- Hangs a battery tray from a cargo drone's arm. Four of these carry one tray with its 13.5 kg battery.
- Arm: a carbon tube of 50 mm outside diameter, level, which must not be drilled here. Datum: its axis.
- Tray side panel: upright, its near face 39 mm to one side of the axis, with M4 screws 20 mm above and 96 mm below it.
- Tray floor: its top face 114 mm below the axis, with an M4 screw from below at 34 mm to the side.
- A hard landing at 7.4 g puts 245 N on each.
- Outdoors. 800 a year.

Everything this part touches can be reached in one flat profile, so I laser-cut it from 8 mm 6061 plate. A ring of 60 mm outside diameter and 50.1 mm bore grips the tube. A 1.5 mm slit and one M4 screw, 35 mm below the axis, close it without a hole in the carbon.

A straight leg 10 mm wide runs down one side. Its outer edge is the face for the side panel and its lower end the face for the floor. The screws go into M4 threads tapped in the plate's edges; 8 mm leaves 2 mm of metal on each side of them.

The load hangs 34 mm beside the tube's axis. If the clamp turned, the floor would have to hold the leg with 245 x 34 / 114 = 73 N. That bends it to 31 MPa where the slope to the clamping lug begins, 57 mm up, which is comfortable. The edges are drilled in a jig, and the part is anodised.

The part in CadQuery (millimetres):

```python
"""Tray hanger. Clamps on an inner arm; its leg carries a tray's side and floor."""

import cadquery as cq

PITCH = {4: 0.7, 5: 0.8, 8: 1.25, 12: 1.75}
CLEAR = {4: 4.5, 5: 5.5, 8: 9}
SEAT_D = 50.1
SLIT_W = 1.5
HANGER_T = 8
HANGER_RING = 30
HANGER_FACE = 39
HANGER_LEG = 10
TRAY_BOTTOM = -114
TRAY_SCREW_Z = (20, -96)
HANGER_PINCH_Z, HANGER_LUG = -35, (-9, -41)


def tap_holes(part, plane, d, depth, points=((0, 0),)):
    """Sinks tapped holes, with their deeper core holes, into the part from the plane."""
    places = part.copyWorkplane(plane).pushPoints(points)
    part = places.hole(d, depth)
    places = part.copyWorkplane(plane).pushPoints(points)
    return places.hole(d - PITCH[d], depth + 3 * PITCH[d])


inner = HANGER_FACE - HANGER_LEG
ring = cq.Workplane("YZ").circle(HANGER_RING).extrude(HANGER_T / 2, both=True)
leg = (
    cq.Workplane("YZ")
    .polyline([
        (0, HANGER_RING), (HANGER_LUG[0], 0), HANGER_LUG, (inner - 12, HANGER_LUG[1]), (inner, HANGER_LUG[1] - 16), (inner, TRAY_BOTTOM),
        (HANGER_FACE, TRAY_BOTTOM), (HANGER_FACE, HANGER_RING),
    ])
    .close()
    .extrude(HANGER_T / 2, both=True)
)
seat = cq.Workplane("YZ").circle(SEAT_D / 2).extrude(HANGER_T / 2, both=True)
slit = (
    cq.Workplane("YZ")
    .center(0, HANGER_LUG[1] / 2)
    .rect(SLIT_W, -HANGER_LUG[1])
    .extrude(HANGER_T / 2, both=True)
)

hanger = (
    ring.union(leg)
    .edges("|X")
    .edges(cq.selectors.NearestToPointSelector((0, HANGER_LUG[0], 1 - HANGER_RING)))
    .fillet(1.5)
    .cut(seat)
    .cut(slit)
)

# pinch screw: clear in the lug, tapped beyond the slit
hanger = (
    hanger.copyWorkplane(cq.Workplane("XZ", origin=(0, HANGER_LUG[0], HANGER_PINCH_Z)))
    .pushPoints([(0, 0)])
    .hole(CLEAR[4], -HANGER_LUG[0])
)
hanger = tap_holes(hanger, cq.Workplane("XZ", origin=(0, 0, HANGER_PINCH_Z)), 4, 10)

# tray screws: side and floor
hanger = tap_holes(
    hanger, cq.Workplane("ZX", origin=(0, HANGER_FACE, 0)), 4, HANGER_LEG + 2, [(z, 0) for z in TRAY_SCREW_Z]
)
hanger = tap_holes(hanger, cq.Workplane("YX", origin=(0, HANGER_FACE - HANGER_LEG / 2, TRAY_BOTTOM)), 4, 9)

result = hanger
```
